Background: at the wrist of a small robot arm, two brackets straddle the forearm, and one M4 bolt runs through everything. The bolt must be fully tight, yet the forearm must turn freely. This part makes both possible. Distances run along the bolt from the right bracket's inner face.

- The left bracket's inner face must stand at 26.2 mm.
- Two forearm plates, each 5 mm thick, lie at 0.6 to 5.6 mm and 15.6 to 20.6 mm. Their holes are 7.2 mm. Spacers hold their inner faces 10 mm apart, but the sheet's thickness varies by several per cent.
- The forearm must not wander sideways by more than a few tenths.
- Swing about 90°, unlubricated, up to 35 N across the bolt.
- Drink may drip on it. 300 a year.

A sleeve longer than the forearm is wide lets the bolt clamp the brackets onto its ends while the forearm turns on its outside. Acetal runs dry on acrylic and ignores water. The pressure is only 35 / (7 x 10) = 0.5 MPa.

The sleeve's ends limit the bolt. Inside their chamfers they are rings of 6.2 by 4.2 mm, 16 mm² each. An M4 bolt of class 8.8 at its usual 3 N m pulls about 4 kN, which would put 245 MPa on acetal that yields at about 65. So "fully tight" here means a quarter turn of the nut after both brackets touch the sleeve, and no more: that takes up 0.18 mm, which is at most about 600 N, or 37 MPa.

It is 26.2 mm long and 7 mm in diameter, 0.2 mm under the plates' holes, with a 4.2 mm bore.

Sideways location comes from a 10 mm collar between the two plates. The spacers fix that gap at 10 mm whatever the sheet measures, so a 9.8 mm collar always gives 0.2 mm of end play. Shoulders outside the plates would vary with the sheet.

It is turned from rod. The first set-up makes the long journal, collar and bore; the second grips that journal in a collet and turns the short one. Chamfers of 0.4 mm ease it into the holes.

The part in CadQuery (millimetres):

```python
"""Wrist sleeve."""

import cadquery as cq

THICK = 5
M4_HOLE = 4.2
PLAY = 0.3
HORN_FACE = 17
SIDE_GAP = 60
ARM_GAP = 10
SLEEVE_D, COLLAR_D, SLEEVE_PLAY, SLEEVE_CHAMFER, FORK_ROOM = 7, 10, 0.2, 0.4, 0.6  # the wrist's pivot
SIDE_OUT = SIDE_GAP / 2 + THICK
LOWER_LEFT_Y = SIDE_OUT - HORN_FACE - THICK
LOWER_RIGHT_Y = LOWER_LEFT_Y - ARM_GAP - THICK
FORE_RIGHT_Y = LOWER_RIGHT_Y - THICK - PLAY
BRACKET_RIGHT_Y = FORE_RIGHT_Y - THICK - FORK_ROOM
UPPER_ROD_Y = LOWER_LEFT_Y  # a rod runs here, between the forearm and the left bracket
BRACKET_LEFT_Y = UPPER_ROD_Y + THICK + PLAY
WRIST_GAP = BRACKET_LEFT_Y - BRACKET_RIGHT_Y - THICK
COLLAR_L, COLLAR_AT = ARM_GAP - SLEEVE_PLAY, FORK_ROOM + THICK + SLEEVE_PLAY / 2  # from the sleeve's right end

# The wrist's bolt clamps both brackets on its ends, and the forearm turns on it. Its collar is caught between the
# forearm's plates, so the standoffs set the end play, whatever the sheet measures
collar = cq.Workplane("XY", origin=(0, 0, COLLAR_AT)).circle(COLLAR_D / 2).extrude(COLLAR_L)
sleeve = (
    cq.Workplane("XY")
    .circle(SLEEVE_D / 2)
    .extrude(WRIST_GAP)
    .edges("%CIRCLE")
    .chamfer(SLEEVE_CHAMFER)
    .union(collar)
    .faces(">Z")
    .workplane(origin=(0, 0, 0))
    .hole(M4_HOLE)
)

result = sleeve
```
